A copper wire of 1.5 to 6 mm², solid or stranded, lies in a 4.1 mm bore across a brass terminal, and this screw must press it against the far wall, which is the datum. The terminal's M4 x 0.7 thread, with a 3.3 mm core, runs from 4.1 to 8.55 mm above that wall. A plastic floor 10.25 mm above the wall has a 2.8 mm hole for the key; it must keep the screw in when the bore is fully open. Tightening torque is 1 Nm, at -40 to 105 °C in a sealed connector. We need 150,000 a year.

With the bore clear, the screw has 10.25 - 4.1 = 6.15 mm below the plastic floor, so it is 6 mm long and has no head. The key must pass a 2.8 mm hole: a 2 mm hexagon is 2.3 mm over its corners and fits, while a 2.5 mm one, at 2.9 mm, does not.

The point is plain and 3 mm in diameter, which passes the 3.3 mm thread core and reaches the far wall. Its end is domed, so no edge cuts the strands. The thread begins 1.4 mm behind the tip on a 0.5 mm chamfer and closes the gap beside the point, where strands could escape.

At 1 Nm the force is about 1 / (0.2 x 0.004) = 1,250 N. I use 23MnB4 steel, hardened so that the socket does not round out, and zinc plated. At this volume the blank is cold headed with its socket and point, and the thread is rolled.

CAD program (CadQuery, mm):

```python
"""Clamp screw; the origin is in its socket end, not on the far wall, and the point looks down to z = -6."""

import math

import cadquery as cq

EDGE_R = 0.3
THREAD_D = 4
SCREW_LENGTH, SOCKET_AF, SOCKET_DEPTH = 6, 2, 2.3
DOG_D, DOG_LENGTH, DOME_H, THREAD_LEAD = 3, 1.4, 0.7, 0.5  # the plain point passes the core of the M4 hole
THREAD_START = DOG_LENGTH - SCREW_LENGTH

dome_r = ((DOG_D / 2) ** 2 + DOME_H**2) / (2 * DOME_H)
half_angle = math.asin(DOG_D / 2 / dome_r) / 2
dome_mid = (dome_r * math.sin(half_angle), dome_r * (1 - math.cos(half_angle)) - SCREW_LENGTH)

screw = (
    cq.Workplane("XZ")
    .moveTo(0, -SCREW_LENGTH)
    .threePointArc(dome_mid, (DOG_D / 2, DOME_H - SCREW_LENGTH))
    .lineTo(DOG_D / 2, THREAD_START)
    .lineTo(THREAD_D / 2, THREAD_START + THREAD_LEAD)
    .lineTo(THREAD_D / 2, -EDGE_R)
    .lineTo(THREAD_D / 2 - EDGE_R, 0)
    .lineTo(0, 0)
    .close()
    .revolve(360, (0, 0, 0), (0, 1, 0))
)
socket = cq.Workplane("XY").polygon(6, SOCKET_AF / math.cos(math.pi / 6)).extrude(-SOCKET_DEPTH)

result = screw.cut(socket)
```
